A syringe pump's pusher plate needs a carriage behind it to hold the screw's nut and a second pair of bushes.

Datum is the lead screw's axis. Guide rods lie at x ±38. On each, the front bush, 19 mm in diameter, stands 3 mm out of the pusher plate's rear face. The rear bush enters the carriage 23 mm deep from behind; its 40 mm flange has four M4 holes on a 29 mm circle at 45 degrees, in line with threads in the pusher plate. The brass nut has a 22 x 3.5 mm flange, a 10.2 mm barrel reaching 10 mm forward and 1.5 mm back of it, and four M3 on a 16 mm circle. It pushes forward with up to 300 N. Nothing of it may stand out behind.

A limit piece 12 mm thick slides 18 mm along the carriage's right end, beyond x 53. It passes above the carriage higher than 19, and below it at x 37 to 58.5, lower than -24. An 8 x 4 mm magnet at x -44 must pass 1 mm above the deck, which lies at -36. Side walls are at x ±60. Quantity: 200 a year.

The thickness follows from the sliding limit piece: 12 mm plus 18 mm of travel makes 30 mm. That also leaves 4 mm between the ends of front and rear bushes. I choose acetal, which machines cleanly, holds bores well and is stiffer than polypropylene. It is milled, with the seats for nut and bushes cut in one set-up.

The 19 mm bores go right through, so the front bushes' ends centre the carriage on the pusher plate. Long M4 screws through the rear flanges pass through it and clamp everything together.

The nut sits in a recess 23 mm wide and 9 mm deep, which hides its flange and screw heads. Its flange presses forward on the floor: 300 N on about 240 mm² is 1.2 MPa, and the M3 screws don't carry the feed.

On the left a lug, 18 mm wide, reaches down to -35 with the magnet pressed into its edge. The rest ends at -24, so that the limit piece can pass beneath.

CAD program (build123d, mm):

```python
"""Carriage, lying on its rear face: z = 0 there and points forward; x runs across and y up from the lead screw's axis.
PUSHER_Y, CARRIAGE_Y, CARRIAGE_BACK and REAR_MAGNET_Y are places along the pump, counted backward."""

import math
from build123d import *

CORE = {3: 2.5, 4: 3.3, 5: 4.2, 8: 7}  # tap drills
CLEAR = {3: 3.4, 4: 4.5, 5: 5.5}  # clearance drills
EDGE_THREAD = 14  # depth of a thread in a plate's edge
RUN_OUT = {3: 2.5, 4: 2.5, 5: 2.5, 8: 1.5}  # the tap drill goes this much deeper than the thread
LEAD_IN = 0.5  # chamfer at the mouth of a seat
DECK_TOP = -36
PUSHER_Y = 90
PUSHER_T = 20
PUSHER_BOTTOM = -24
ROD_X = (-38, 38)
BUSH_D = 19
BUSH_PCD = 29
CARRIAGE_W, CARRIAGE_T, CARRIAGE_TOP, CARRIAGE_R = 106, 30, 19, 4
CARRIAGE_Y = PUSHER_Y + PUSHER_T
CARRIAGE_BACK = CARRIAGE_Y + CARRIAGE_T
NUT_PCD = 16
NUT_SEAT_D, NUT_SINK_D, NUT_SINK, NUT_THREAD = 10.3, 23, 9, 10


def circle_points(pcd, start, centre=(0, 0)):
    """Four places on a bolt circle."""
    return [(centre[0] + pcd / 2 * math.cos(math.radians(a)), centre[1] + pcd / 2 * math.sin(math.radians(a))) for a in range(start, start + 360, 90)]


ROD_PLACES = [(x, 0) for x in ROD_X]
CARRIAGE_SCREWS = [p for centre in ROD_PLACES for p in circle_points(BUSH_PCD, 45, centre)]  # through the rear bushes' flanges
NUT_SCREWS = circle_points(NUT_PCD, 45)
MAGNET_L = 4
MAGNET_SEAT_D = 7.91
MAGNET_PILOT = 7.8
MAGNET_PILOT_DEPTH = 5
MAGNET_X, MAGNET_H, LUG_W, LUG_ROOT_R = 44, DECK_TOP + 1, 18, 5
REAR_MAGNET_Y = CARRIAGE_Y + CARRIAGE_T / 2
CARRIAGE_OUTLINE = [(-CARRIAGE_W / 2, CARRIAGE_TOP, CARRIAGE_R), (CARRIAGE_W / 2, CARRIAGE_TOP, CARRIAGE_R), (CARRIAGE_W / 2, PUSHER_BOTTOM, CARRIAGE_R),
                    (LUG_W - CARRIAGE_W / 2, PUSHER_BOTTOM, LUG_ROOT_R), (LUG_W - CARRIAGE_W / 2, MAGNET_H, CARRIAGE_R), (-CARRIAGE_W / 2, MAGNET_H, CARRIAGE_R)]
DOWN = (Align.CENTER, Align.CENTER, Align.MAX)


def facing(point, way):
    """A place whose z points out of the work."""
    return Plane(origin=point, z_dir=way).location


def on_face(points, z):
    """Places on a plate's upper face."""
    return [Pos(x, y, z) for x, y in points]


def on_back(points):
    """Places on a plate's lower face."""
    return [facing((x, y, 0), (0, 0, -1)) for x, y in points]


def on_end(y, way, across, z):
    """Places on the edge at y, which looks along way."""
    return [facing((x, y, z), (0, way, 0)) for x in across]


def holes(places, d, depth):
    with Locations(*places):
        Cylinder(d / 2, depth, align=DOWN, mode=Mode.SUBTRACT)


def blind_threads(places, m, depth=EDGE_THREAD):
    holes(places, m, depth)
    holes(places, CORE[m], depth + RUN_OUT[m])


def lead_ins(places, d, size=LEAD_IN):
    with Locations(*places):
        Cone(d / 2, d / 2 + size, size, align=DOWN, mode=Mode.SUBTRACT)


def seats(places, d, depth):
    holes(places, d, depth)
    lead_ins(places, d)


def magnet_seats(places):
    seats(places, MAGNET_SEAT_D, MAGNET_L)
    holes(places, MAGNET_PILOT, MAGNET_PILOT_DEPTH)


def rounded_outline(corners):
    with BuildSketch(mode=Mode.PRIVATE) as outline:
        Polygon(*[(x, y) for x, y, _ in reversed(corners)], align=None)
        for x, y, radius in corners:
            fillet(outline.vertices().sort_by_distance((x, y, 0))[0], radius)
    return outline.sketch


CARRIAGE_EDGE = on_end(MAGNET_H, -1, [-MAGNET_X], CARRIAGE_BACK - REAR_MAGNET_Y)
NUT_THREADS = [facing((x, h, NUT_SINK), (0, 0, -1)) for x, h in NUT_SCREWS]

with BuildPart() as carriage:
    extrude(rounded_outline(CARRIAGE_OUTLINE), amount=CARRIAGE_T)
    seats(on_back(ROD_PLACES), BUSH_D, CARRIAGE_T)  # for the rear bushes; the ends of the front ones centre the carriage in them
    lead_ins(on_face(ROD_PLACES, CARRIAGE_T), BUSH_D)
    holes(on_back([(0, 0)]), NUT_SINK_D, NUT_SINK)
    seats([facing((0, 0, NUT_SINK), (0, 0, -1))], NUT_SEAT_D, CARRIAGE_T)
    blind_threads(NUT_THREADS, 3, NUT_THREAD)
    holes(on_back(CARRIAGE_SCREWS), CLEAR[4], CARRIAGE_T)
    magnet_seats(CARRIAGE_EDGE)

result = carriage.part
```
